Dust and fine seed must not creep between a spreader's deck and the metering plate that turns 1.25 mm below it. The deck has two opposite windows from 39 to 60 mm in radius, each 54° wide. The plate has two windows of the same size, turns through 60° from fully open to shut, and has gear teeth whose roots lie at a radius of 65.5 mm. Whatever fills the gap stays on the deck, must not load the plate's small servo much, and has to cope with grains from 0.5 mm up. A year's production needs 300.

Felt follows an uneven surface and lets a trapped grain sink in, where a hard lip would jam or score the plate. At 1.5 mm thick in a 1.25 mm gap it is pressed by 0.25 mm, enough to wipe with little drag.

- Two rings, each 4.5 mm wide, run inside and outside the windows. The outer one ends at 64.5 mm, 1 mm short of the tooth roots, so the teeth don't fray it.
- Four bars join the rings, one along each side of each window. They are 6° wide, which is just the solid strip between the deck's and the plate's windows when shut, so each bar then lies wholly on metal.
- Between the bars the felt is cut away, because it would only add friction there.

The felt is laser-cut in one piece with 1 mm corner radii, and bonded to the deck.

CAD program (build123d, mm):

```python
"""Gate wiper. Felt under the deck: two rings and four bars that press on the gate, round each window."""

import math
from build123d import *

WINDOW_IN = 39
WINDOW_OUT = 60
WINDOW_ANGLE = 54
GATE_TRAVEL = 60
FELT_T = 1.5
FELT_WIDE = 4.5


def polar(r, degrees):
    return r * math.cos(math.radians(degrees)), r * math.sin(math.radians(degrees))


def sector(r0, r1, degrees, z0, z1, grow=0.0):
    """A window between two radii about +x; it is wider all round by grow at z1."""
    def outline(more, z):
        a, b = r0 - more, r1 + more
        turn = [degrees / 2 + math.degrees(more / r) for r in (a, b)]
        at = lambda r, t: (*polar(r, t), z)
        return Wire([Edge.make_line(at(a, -turn[0]), at(b, -turn[1])), Edge.make_three_point_arc(at(b, -turn[1]), at(b, 0), at(b, turn[1])),
                     Edge.make_line(at(b, turn[1]), at(a, turn[0])), Edge.make_three_point_arc(at(a, turn[0]), at(a, 0), at(a, -turn[0]))])
    return Solid.make_loft([outline(0, z0), outline(grow, z1)], True)


with BuildPart() as part:
    with BuildSketch():
        Circle(WINDOW_OUT + FELT_WIDE)
        Circle(WINDOW_IN - FELT_WIDE, mode=Mode.SUBTRACT)
        for start, degrees in ((0, WINDOW_ANGLE), (90, 180 - WINDOW_ANGLE - 2 * (GATE_TRAVEL - WINDOW_ANGLE))):
            with PolarLocations(0, 2, start):
                add(sector(WINDOW_IN, WINDOW_OUT, degrees, -1, 0).faces().sort_by(Axis.Z)[-1], mode=Mode.SUBTRACT)
        fillet([v for v in vertices() if WINDOW_IN - 1 < math.hypot(v.X, v.Y) < WINDOW_OUT + 1], 1)
    extrude(amount=FELT_T)

result = part.part
```
